- Fixes the top of one landing leg to the underside of a drone's frame plate.
- Datum: where the leg's axis meets the plate's underside. The leg leans outward, 21° from vertical.
- Leg: a 20 mm tube whose end lies 18 mm down its axis. An M4 bolt crosses it at 36 mm, in the plane of the lean.
- Two M5 studs stick 8 mm down out of the plate, 8 mm fore and aft of the datum. They are the ends of hexagon posts, which are screwed in from above once this part is in place.
- A thin plastic shell (1.5 mm) 3 mm below the plate has a 36 mm round window for this part, centred straight below the datum.
- A hard, drifting landing brings 250 N upward and 60 N·m fore and aft at the plate.
- Wet with crop chemicals.
- 400 a year.

Everything except the top face is round about the leg's axis, so I turn it from 6061 and then mill one face at 21° to lie flat on the plate.

The head is 30 mm across. That puts the far edge 23 mm from the more distant stud, so 60 N·m pulls on that stud with 2.6 kN at worst. A smaller head would raise the pull, and a much larger one wouldn't pass the window, where the tilted head already leaves only about 0.2 mm on one side. The M5 threads are 9 mm deep for the 8 mm of stud.

Below the head it narrows to 25 mm. The bore is 20.2 mm and blind, so the leg's end bears on solid metal and the bolt doesn't carry the landing. It grips 32 mm of leg, with the cross bolt near the middle. The threads stay free of the anodising.

CAD program (CadQuery, mm):

```python
"""Leg socket."""

import cadquery as cq

CLEAR = {3: 3.4, 4: 4.5, 5: 5.5}  # clearance holes, ISO 273 medium
PITCH = {2.5: 0.45, 3: 0.5, 4: 0.7, 5: 0.8, 8: 1.25, 12: 1.75}
GLUE_GAP = 0.2  # on the diameter of a drawn tube
LEG_SPLAY = 21
LEG_D = 20
LEG_START = 18
LEG_SOCKET = [(24, -50), (25, -49.5), (25, -17), (30, -14.5), (30, 6)]
LEG_SOCKET_BORE = [(LEG_D + 1.1, -50), (LEG_D + GLUE_GAP, -49.5), (LEG_D + GLUE_GAP, -LEG_START), (0, -LEG_START)]
SOCKET_SCREW_Y = 8
SOCKET_THREAD = 9
SOCKET_BOLT_S = 36


def turned(outside, bore):
    """A round body from its outside and its bore, both (diameter, station) and running the same way."""
    corners = [(d / 2, s) for d, s in [*outside, *reversed(bore)]]
    return cq.Workplane("XZ").polyline(corners).close().revolve(360, (0, 0, 0), (0, 1, 0))


def tap_drill_depth(d, depth):
    return depth + 3 * PITCH[d]


def tapped_hole(d, depth):
    """A blind tapped hole down from z = 0, with the tap drill running on."""
    core, end = d - PITCH[d], -tap_drill_depth(d, depth)
    return turned([(0, end - 0.3 * core), (core, end), (core, -depth), (d, -depth), (d, 0)], [(0, 0)])


# the level top of a leg socket, in the leg's frame
SOCKET_FACE = cq.Plane(cq.Location((0, 0, 0), (0, 1, 0), LEG_SPLAY))

above = cq.Workplane(SOCKET_FACE).rect(100, 100).extrude(50)
screw_hole = tapped_hole(5, SOCKET_THREAD).val()
screw_holes = (
    cq.Workplane(SOCKET_FACE)
    .pushPoints([(0, s * SOCKET_SCREW_Y) for s in (-1, 1)])
    .eachpoint(lambda loc: screw_hole.moved(loc), useLocalCoordinates=True)
)
bolt_hole = (
    cq.Workplane("YZ", origin=(0, 0, -SOCKET_BOLT_S))
    .circle(CLEAR[4] / 2)
    .extrude(LEG_D, both=True)
)

socket = (
    turned(LEG_SOCKET, [*LEG_SOCKET_BORE, (0, LEG_SOCKET[-1][1])])
    .cut(above)
    .cut(screw_holes)
    .cut(bolt_hole)
)

result = socket
```
